Twelve small magnets spin round a motor's stator at 60,000 rpm, and this piece holds them in against their own pull and closes the magnetic path behind them. It stands on the 14 mm rim of an aluminium cap, taken as height zero, and is centred by a lip 13.02 mm in diameter. The magnets weigh 0.037 g each, stand from 0.6 to 3.0 mm high, measure 12.96 mm across their outer faces, and are bonded in. The air is ordinary room air. Yearly quantity: 80,000.

The magnetic path needs iron, so aluminium is out; mild steel S235 does it cheaply. The ring is turned and bored from tube in one chucking, parted off and blackened against rust.

The 13.0 mm bore is 0.02 tight on the cap's lip and leaves 0.02 mm a side for the magnets' bond. The outside matches the cap's 14 mm rim, giving a 0.5 mm wall. At 60,000 rpm each magnet pulls outward with about 9 N, so the hoop force is 12 x 9 / 2π = 17 N, or 11 MPa over 0.5 x 3.1 mm. The ring's own spin adds about 14 MPa, against the steel's 235. The press on the lip adds far more: 0.02 / 13 x 210,000 = 323 MPa if the lip didn't give. The aluminium does give, so the true figure is lower, but the ring may still yield a little at that end. A stretch of at most 0.15% won't crack mild steel; whether the ring stays round and tight is to be tested. Whether 0.5 mm carries all the flux is for a motor test. The 3.1 mm height covers the magnets with 0.1 to spare, and the outer top edge has a 0.1 mm chamfer.

The part in build123d (millimetres):

```python
"""Flux ring. The cap's rim, on which it stands, lies at z = -6.2."""

from build123d import *

BELL_D, BELL_BORE, BELL_TOP, FLUX_H = 14.0, 13.0, -3.1, 3.1
CAP_Z = BELL_TOP - FLUX_H
BOTTOM = (Align.CENTER, Align.CENTER, Align.MIN)

with BuildPart() as ring:
    with Locations((0, 0, CAP_Z)):
        Cylinder(BELL_D / 2, FLUX_H, align=BOTTOM)
        Hole(BELL_BORE / 2)
    chamfer(ring.edges().filter_by(GeomType.CIRCLE).group_by(Axis.Z)[-1].sort_by(SortBy.RADIUS)[-1], 0.1)

result = ring.part
```
